Closing the top of a palm-sized quadcopter, this cover must look like a red mirror and hold the motors down. From the seam plane and the body's centre, nose toward -y: four 6.0 mm motors at (±18, ±18) end at +5.8, and propeller hubs up to 3.1 mm across rise from them. Blades of 17.2 mm radius sweep from +11.9 upward. Outboard of each motor axis, and 5.05 mm from it, the frame has a sprung loop, its bar's underside at +1.0 over a 56° opening. Two 1.4 mm thread-forming screws at (±8, 0) reach +4.15. A circuit board's top lies at +2.3 and must stay in its socket on a lower board, whose top lies in the seam plane; a camera, 6.5 mm square from y = -10.3 to -7.9, looks forward along the seam, its 5 mm lens holder reaching y = -11.5, its 4.2 mm lens -14.4, and its flex rising to +5.5. A 5.4 x 3.7 mm socket opens through the tail; a 0.8 mm antenna lead leaves beside it at x = -5.5 and gets pulled, and another leaves the +x side at y = 4. The motors need air. It takes a 1 m upside-down drop of 25 g. Main walls need 0.9 mm, and moulds have no slides. We need 200,000 a year.

A mirror finish shows every mark, so the shell is ABS from a polished mould, parted and gated at the seam, then metallised and lacquered red.

Thick spots behind the mirror would spoil it with sink marks. Ribs and ties of 1.1 to 1.4 mm would be thicker at their roots than the wall itself, so they have 0.5 mm there, half the wall. A round seat for the lens holder would leave the nose 2.3 mm thick beside it; a square-topped slot, 5.2 mm wide and 3.3 mm high, leaves at most 1.3 mm. The bosses need walls of about 1.1 mm for their screws, so a groove 0.3 mm deep rings each boss's root. Where a boss runs into the side wall, about 1.5 mm remains, and on the side toward the crown, by the closed end of its screw hole, about 1.9 mm. A trial must show the bosses' roots free of sinks, and the 0.7 mm of wall left at the grooves filled.

- **Height:** the crown ends at +11.05 and falls along the arms, below the blades. Main walls are about 1 mm thick.
- **Domes:** each guides the can's top with about 0.05 mm a side, and a step at +6.0 traps it with 0.2 mm of play. The hub passes a 3.4 mm bore. At the step the wall is only about 0.6 mm, where filling needs a trial.
- **Fastening:** lugs of 5.35 mm radius catch the loops by 0.3 mm. Two bosses, tied to the side walls, take the screws.
- **Inside:** a rib on each boss ends at +2.3 and holds the board in its socket. Another and the rim behind it leave 0.65 mm for the 0.8 mm lead and pinch it, so pulls stop there.
- **Air:** four 0.5 mm slots in each arm open along the mould's pull. Down the arm's steep sides, the outer two would leave a lip that thins from about 1 mm to a feather edge, which won't fill cleanly. So these two run along the arm's roof, 0.7 mm to either side of its centreline and from 7.2 to 9.5 mm inboard of the motor axis.

The model, in CadQuery:

```python
"""Upper shell."""

import math
import cadquery as cq

PITCH = 36
ARM = PITCH / math.sqrt(2)  # centre to rotor axis
WALL = 1.05  # ABS needs 0.9 to fill, and draft takes the rest
DRAFT = 1
ROTORS = [("front left", -45, -45, -1), ("rear left", 45, -46, 1), ("rear right", 135, -38, -1), ("front right", 225, -41, 1)]
PODS = [cq.Location((0, 0, 0), (0, 0, 1), bearing) * cq.Location((ARM, 0, 0)) for _, bearing, _, _ in ROTORS]  # x points outward
MOTOR_TOP, END_PLAY = 5.8, 0.2  # the shell closes over the longest can
SCREW_D = 1.4
PILOT_D = 1.1
BOSS_D = 3.2
BOSS_GROOVE_D, BOSS_GROOVE_H = 4.3, 0.3  # a groove this deep in the wall rings each boss's root, against sinks
TIE_T = 0.35  # at the free end, like the ribs below; with draft they all reach 0.5 at the root, half the wall
BODY_SCREWS, PILOT_DEPTH = [(-8, 0), (8, 0)], 7.7  # the shell's bosses are cored up to its wall
SHELL = [(0, 11.3, 25.6, 3.7), (1.6, 11.2, 25.4, 3.5), (3.2, 11.05, 25.1, 3.2), (4.6, 10.85, 24.2, 2.75),
         (5.8, 10.5, 22.3, 2.15), (7, 10, 19.4, 1.8), (8.2, 9.2, 16.2, 1.6), (9.3, 8, 12.8, 1.55),
         (10.2, 6.25, 9.1, 1.5), (10.8, 4, 5.4, 1.3), (11.05, 1.8, 2.4, 0.7)]
SHELL_ROOM = [(-0.4, 10.35, 24.65, 2.75), (1.4, 10.2, 24.4, 2.5), (2.9, 10.05, 24.1, 2.2), (4.1, 9.9, 23.2, 1.85),
              (5.2, 9.65, 21.15, 1.35), (6.3, 9.2, 18.45, 1.05), (7.3, 8.6, 15.7, 1), (8.3, 7.6, 12.6, 1.05),
              (9.15, 6.1, 9.1, 1.2), (9.75, 4, 5.5, 1.2), (10, 2.2, 3, 0.9)]
POD_R, POD_BLEND = 4.9, 0.8
DOME = [(POD_R, 0), (4.84, 1.6), (4.6, 3.3), (4.12, 5), (3.6, 6.3), (3.4, 7.4), (3.35, 9)]  # radius, height
RING_R, RING_TOP, RING_BORE = 2.6, 10.4, 1.7
DOME_ROOM = [(POD_R - WALL, 0), (3.8, 1.5), (3.6, 3), (3.06, 4.8), (3.04, MOTOR_TOP + END_PLAY), (2.45, MOTOR_TOP + END_PLAY), (2.35, 8)]
LUG_R, LUG_H, LUG_ARC = 5.35, 0.85, 46  # catches 0.3 deep, 0.15 under the loop's bar
VENTS, VENT_W = [((-4.6, 1.35), (-6, 0.75)), ((-7.45, 0.7), (-9.25, 0.7))], 0.5  # from the rotor axis; the outer pair keeps to the arm's roof
NOSE_W, NOSE_H, NOSE_ROOT, NOSE_FACE, NOSE_TIP = 7.2, 4.2, -9, -12.8, -14.3
BARREL_R, BEZEL_R, BEZEL_L = 3.15, 3.35, 0.8
RADIO_Y, WIFI_X, AERIAL_NOTCH = 4, -5.5, 1.3  # where the two antennas leave the seam
CLAMP_Y, CLAMP_W, CLAMP_GAP = 9.7, 0.35, 0.65  # a rib pinches the Wi-Fi antenna's 0.8 lead on board and rim
HOLD_DOWN_X, HOLD_DOWN_T = 5, 0.35  # a rib on each screw boss keeps the Wi-Fi board in its socket
LENS_D = 4.2
LENS_FACE = -14.4
CAMERA_W, CAMERA_FRONT, CAMERA_BACK, HOLDER_D, HOLDER_FRONT = 6.5, -10.3, -7.9, 5, -11.5
CAMERA_PLAY = 0.1
HOLDER_SLOT_H = 3.3  # leaves 0.9 of the nose above it
BOARD_T = 0.8
STACK_H = 1.5
WIFI_Z = STACK_H
SOCKET_W = 5.4
SOCKET_H = 3.7


def star(z, waist, reach, radius):
    """The body's contour at height z: four concave sides, tangent to four round arm ends."""
    k = (reach - radius) / math.sqrt(2)
    side = (k**2 + (waist - k) ** 2 - radius**2) / (2 * (radius + k - waist))
    share = side / (side + radius)
    x, y, tip = k * share, waist + side + (k - waist - side) * share, reach / math.sqrt(2)
    arcs = [cq.Edge.makeThreePointArc(cq.Vector(-x, y, z), cq.Vector(0, waist, z), cq.Vector(x, y, z)),
            cq.Edge.makeThreePointArc(cq.Vector(x, y, z), cq.Vector(tip, tip, z), cq.Vector(y, x, z))]
    return cq.Wire.assembleEdges([arc.rotate(cq.Vector(0, 0, 0), cq.Vector(0, 0, 1), -turn) for turn in (0, 90, 180, 270) for arc in arcs])


def body(contours):
    return cq.Workplane(obj=cq.Solid.makeLoft([star(*row) for row in contours]))


def copies(places, part):
    """The part at each of the places on a workplane's stack."""
    return places.eachpoint(lambda loc: part.val().moved(loc)).combine()


def on_screws(part):
    return copies(cq.Workplane().pushPoints(BODY_SCREWS), part)


def on_pods(part):
    return copies(cq.Workplane().pushPoints(PODS), part)


def turned(points, arc=360):
    """A profile of (radius, height) turned about z, through an arc with its middle on x."""
    return (
        cq.Workplane("XZ")
        .polyline(points)
        .close()
        .revolve(arc, (0, 0, 0), (0, 1, 0))
        .rotate((0, 0, 0), (0, 0, 1), -arc / 2)
    )


def block(x0, x1, y0, y1, z0, z1, draft=DRAFT, radius=0):
    """A block that stands on z0 and narrows toward z1."""
    def outline(inset):
        sketch = cq.Sketch().rect(x1 - x0 - 2 * inset, y1 - y0 - 2 * inset)
        return sketch.vertices().fillet(radius - inset).reset() if radius else sketch

    top = outline((z1 - z0) * math.tan(math.radians(draft)))
    return (
        cq.Workplane("XY", origin=((x0 + x1) / 2, (y0 + y1) / 2, z0))
        .placeSketch(outline(0), top.moved(cq.Location((0, 0, z1 - z0))))
        .loft(ruled=True)
    )


def pin(d, z0, z1, draft=0.6):
    """A round boss or core pin, d across at z0, that narrows toward z1."""
    return turned([(0, z0), (d / 2, z0), (d / 2 - abs(z1 - z0) * math.tan(math.radians(draft)), z1), (0, z1)])


def pilot(mouth, floor):
    """The cored hole for a screw, with its lead-in."""
    way, r = math.copysign(1, floor - mouth), PILOT_D / 2
    return turned([(0, mouth), (SCREW_D / 2, mouth), (r + 0.02, mouth + 0.3 * way), (r + 0.02 - abs(floor - mouth) / 100, floor), (0, floor)])


def half_barrel(points):
    """A profile of (radius, y) turned about the camera's axis, above the seam."""
    return cq.Workplane("XY").polyline([(-r, y) for r, y in points]).close().revolve(180, (0, 0, 0), (0, 1, 0))


def lens_bore():
    """The way for the camera's lens, out of its holder's slot."""
    lens = LENS_D / 2 + CAMERA_PLAY
    return cq.Workplane("XZ", origin=(0, CAMERA_FRONT, 0)).circle(lens).extrude(CAMERA_FRONT - LENS_FACE + 0.5)


def holder_slot():
    """The seat for the lens holder, square-topped so that the nose has no thick corners."""
    half = HOLDER_D / 2 + CAMERA_PLAY
    return block(-half, half, HOLDER_FRONT - CAMERA_PLAY, CAMERA_BACK, 0, HOLDER_SLOT_H)


def camera_pocket(z0, z1):
    """The room for the camera's square base."""
    half = CAMERA_W / 2 + CAMERA_PLAY
    return block(-half, half, CAMERA_FRONT - CAMERA_PLAY, CAMERA_BACK + CAMERA_PLAY, z0, z1, draft=0)


def dome():
    shoulder_r, shoulder_z = 0.45, DOME[-1][1]
    wall = cq.Edge.makeSpline([cq.Vector(r, 0, z) for r, z in DOME])

    # halve the interval until the shoulder's arc touches both the wall and the flat
    low, high = 0.8, 1.0
    for _ in range(40):
        middle = (low + high) / 2
        foot, way = wall.positionAt(middle), wall.tangentAt(middle)
        if foot.z + shoulder_r * (1 + way.x) < shoulder_z:
            low = middle
        else:
            high = middle

    lug = turned([(POD_R - 0.5, 0), (LUG_R, 0), (LUG_R, LUG_H), (POD_R - 0.5, LUG_H)], LUG_ARC)
    return (
        cq.Workplane("XZ")
        .newObject([wall.trim(wall.paramAt(0), wall.paramAt(middle))])
        .toPending()
        .tangentArcPoint((foot.x - shoulder_r * way.z, shoulder_z), relative=False)
        .lineTo(RING_R + 0.03, shoulder_z)
        .lineTo(RING_R, RING_TOP)
        .lineTo(0, RING_TOP)
        .lineTo(0, 0)
        .lineTo(POD_R, 0)
        .wire()
        .revolve(360, (0, 0, 0), (0, 1, 0))
        .faces(">Z")
        .edges()
        .fillet(0.25)
        .union(lug)
    )


def vents():
    height = 7
    flare = 2 * height * math.tan(math.radians(0.6))
    slots = []
    for side in (1, -1):
        for (x0, y0), (x1, y1) in VENTS:
            length = math.hypot(x1 - x0, y1 - y0) + VENT_W
            angle = math.degrees(math.atan2(side * (y1 - y0), x1 - x0))
            slot = (
                cq.Workplane("XY", origin=((x0 + x1) / 2, side * (y0 + y1) / 2, 2))
                .slot2D(length, VENT_W, angle)
                .workplane(offset=height)
                .slot2D(length + flare, VENT_W + flare, angle)
                .loft(ruled=True)
            )
            slots.append(slot.val())
    return cq.Workplane().newObject(slots).combine()


def pod_roots(edges):
    """The edges in which the arms run into the pods."""
    centres = [pod.toTuple()[0] for pod in PODS]

    def gap(edge, t):
        p = edge.positionAt(t)
        return min(math.hypot(p.x - x, p.y - y) for x, y, _ in centres)

    def inward(edge):
        p = edge.positionAt(0.5)
        return math.hypot(p.x, p.y) < ARM

    rising = [edge for edge in edges if edge.geomType() == "BSPLINE" and edge.positionAt(0.5).z > 0.1]
    return [edge for edge in rising if all(DOME[-1][0] < gap(edge, t) < POD_R + 0.01 for t in (0, 0.5, 1)) and inward(edge)]


def boss_grooves():
    """Room round the screw bosses' roots, which follows the wall and goes a little way into it."""
    share = BOSS_GROOVE_H / WALL
    limit = body([[a + share * (b - a) for a, b in zip(*rows)] for rows in zip(SHELL_ROOM, SHELL)])
    return on_screws(pin(BOSS_GROOVE_D, 0, RING_TOP)).intersect(limit)


def shell_room():
    """The room inside the shell, less its bosses and ribs."""
    tie = block(0, 3, -TIE_T / 2, TIE_T / 2, 0, RING_TOP, draft=-0.6)
    hold_down = block(0, 2.2, -HOLD_DOWN_T / 2, HOLD_DOWN_T / 2, WIFI_Z + BOARD_T, RING_TOP, draft=-0.6)
    return (
        body(SHELL_ROOM)
        .union(boss_grooves())
        # screw bosses, each tied to the wall
        .cut(on_screws(pin(BOSS_D, 0, RING_TOP, draft=-0.6)))
        .cut(copies(cq.Workplane().polarArray(BODY_SCREWS[1][0], 0, 360, 2), tie))
        .cut(copies(cq.Workplane().polarArray(HOLD_DOWN_X, 0, 360, 2), hold_down))
        .cut(block(WIFI_X - CLAMP_W / 2, WIFI_X + CLAMP_W / 2, CLAMP_Y, 13, 0, RING_TOP, draft=-0.6))
        .union(on_screws(pilot(0, PILOT_DEPTH)))
    )


def make_upper_shell():
    shell = body(SHELL).union(on_pods(dome()))
    shell = shell.newObject(pod_roots(shell.edges().vals())).fillet(POD_BLEND)
    shell = (
        shell
        .union(block(-NOSE_W / 2, NOSE_W / 2, NOSE_FACE, NOSE_ROOT, 0, NOSE_H, draft=4, radius=0.8))
        .union(half_barrel([(0, HOLDER_FRONT), (BARREL_R, HOLDER_FRONT), (BARREL_R, NOSE_TIP + BEZEL_L), (BEZEL_R, NOSE_TIP + BEZEL_L),
                            (BEZEL_R, NOSE_TIP + 0.25), (BEZEL_R - 0.25, NOSE_TIP), (0, NOSE_TIP)]))
        .cut(shell_room())
        # the dome guides the can's upper end, and its step traps it
        .cut(on_pods(turned([(0, 0), *DOME_ROOM, (RING_BORE, DOME_ROOM[-1][1]), (RING_BORE, RING_TOP), (0, RING_TOP)])))
        .cut(on_pods(vents()))
        .cut(camera_pocket(0, CAMERA_W / 2 + CAMERA_PLAY))
        .cut(holder_slot())
        .cut(lens_bore())
    )
    for notch in shell_notches():
        shell = shell.cut(notch)
    return shell


def shell_notches():
    """Ways through the rim: in the tail for socket and Wi-Fi antenna, on the left for the radio antenna."""
    half = AERIAL_NOTCH / 2
    return [block(-SOCKET_W / 2 - 0.25, SOCKET_W / 2 + 0.25, 9, 13, 0, SOCKET_H + 0.4),
            block(WIFI_X - half - 0.15, WIFI_X + half + 0.15, 9, 13, 0, CLAMP_GAP, draft=0),
            block(10, 13, RADIO_Y - half - 0.15, RADIO_Y + half - 0.15, 0, AERIAL_NOTCH - 0.2, draft=0)]


result = make_upper_shell()
```
